- We need 40,000 a year of a post that ties two quadcopter frame plates together at the tail and also carries a soft antenna mount.
- Heights are from the lower plate's top face. The upper plate's underside is at 27 mm.
- M3 screws enter through both plates, 6 mm deep from below and 4 mm from above.
- The mount is 6.5 mm thick and lies directly under the upper plate, from 20.5 to 27 mm. Its bore is 4.7 mm and can stretch a little.
- The mount is pushed on from above before the upper plate is fitted, and mustn't slide down afterwards.
- Loads: about 4 N along the post in flight, about 1 N from the antenna, and crash knocks.
- Outdoor use, -10 to 40 °C.

This post has to locate a soft piece as well as space two plates. It is turned from 6061-T6 bar, so the feature that carries the mount needs no extra piece.

The top 6.5 mm is a plain 5 mm neck. It stretches the mount's 4.7 mm bore by 0.3 mm, enough to grip without glue, and a 0.3 mm lead-in at the tip starts it. Below the neck a flange, 7 mm across and 1 mm thick, stops the mount at 20.5 mm. The upper plate then closes over it, so the mount is trapped both ways.

Under the flange a short cone runs down to the 5 mm waist. The foot has a 6 mm collar, 5.5 mm long, which spreads the load on the lower plate. A 2.5 mm hole runs through, tapped M3 for 8 mm at each end; the 5 mm neck still leaves 1 mm of wall there.

The model, in build123d:

```python
"""Tail standoff."""

import math
from build123d import *

LONG_POST, POST_D, COLLAR_D, COLLAR_H, POST_EDGE = 27, 5, 6, 5.5, 0.2
POST_THREAD, POST_FLANGE_D, POST_FLANGE_H = 8, 7, 1  # the flange carries the antenna mount
LEAD_IN = 0.3
MOUNT_H = 6.5


def rounded(corners):
    """A face from corners (x, y) or (x, y, radius)."""
    points, edges, ends = [Vector(c[0], c[1]) for c in corners], [], []
    for k, (corner, p) in enumerate(zip(corners, points)):
        a, b = (points[k - 1] - p).normalized(), (points[(k + 1) % len(points)] - p).normalized()
        half, r = math.radians(a.get_angle(b)) / 2, corner[2] if len(corner) > 2 else 0
        if r and half < math.radians(89.9):
            ends.append((p + a * r / math.tan(half), p + (a + b).normalized() * (r / math.sin(half) - r), p + b * r / math.tan(half)))
        else:
            ends.append((p,))
    for k, here in enumerate(ends):
        if len(here) == 3:
            edges.append(Edge.make_three_point_arc(*here))
        if (ends[(k + 1) % len(ends)][0] - here[-1]).length > 1e-6:
            edges.append(Edge.make_line(here[-1], ends[(k + 1) % len(ends)][0]))
    face = Face(Wire(edges))
    return face if face.normal_at().Z > 0 else -face


def turned(profile):
    """A half section (radius, z), ready to be revolved about z."""
    return Plane.XZ * rounded(profile)


def standoff_ends(length, neck):
    """From the foot and from the head to the waist. The collars are knurled, though the model leaves them smooth; with a neck, the head has a flange under it in place of its collar."""
    waist, collar, flange, seat = POST_D / 2, COLLAR_D / 2, POST_FLANGE_D / 2, length - neck
    foot = [(collar - POST_EDGE, 0), (collar, POST_EDGE), (collar, COLLAR_H), (waist, COLLAR_H + 1)]
    head = [(waist - LEAD_IN, length), (waist, length - LEAD_IN), (waist, seat), (flange, seat), (flange, seat - POST_FLANGE_H), (waist, seat - POST_FLANGE_H - 1)]
    return foot, head if neck else [(r, length - z) for r, z in foot]


length = LONG_POST
neck = MOUNT_H

foot, head = standoff_ends(length, neck)
with BuildPart() as post:
    revolve(turned([(0, 0), *foot, *reversed(head), (0, length)]), Axis.Z)
    Hole(2.5 / 2)  # tap drill for M3
    with Locations((0, 0, 0), (0, 0, length)):
        Cylinder(3 / 2, 2 * POST_THREAD, mode=Mode.SUBTRACT)

result = post.part
```
